A square aluminium rail, 40 x 40 mm, runs along a robot's forearm and carries a vacuum hose. It is held at two places by flat aluminium brackets 12 mm thick. The rail's side face and the bracket's face are parallel and 20 mm apart, and your part fills that gap. The bracket is about 44 mm wide there.

A post on the rail holds the hose 382 mm from the rail's axis. The hose can pull there with 150 N in any direction when the arm stops hard. Assume that one of your parts takes all of it. The rail is never taken off its brackets. Indoors, dusty. 600 a year.

The joint stays closed for life, so the spacer is welded to both neighbours. That calls for an aluminium that welds to them and for a rim that a torch can follow all round.

A slice of 40 × 40 × 3 mm tube in 6061-T6, stood on end, gives both. Its outline matches the rail's width and takes up about the full width of the bracket. Sawing it 20 mm long is the only operation before welding and painting.

The hose's pull bends it with 150 × 0.382 = 57 Nm. The tube's section modulus is 5,100 mm³, so the stress is 11 MPa, low even for 6061 softened by welding. A solid block would add weight on the arm without need.

The part in CadQuery (millimetres):

```python
"""Rail spacer."""

import cadquery as cq

RAIL_W, RAIL_H, RAIL_WALL = 40, 40, 3
RAIL_SPACER_L = 20

result = (
    cq.Workplane("XY")
    .rect(RAIL_W, RAIL_H)
    .rect(RAIL_W - 2 * RAIL_WALL, RAIL_H - 2 * RAIL_WALL)
    .extrude(RAIL_SPACER_L)
)
```
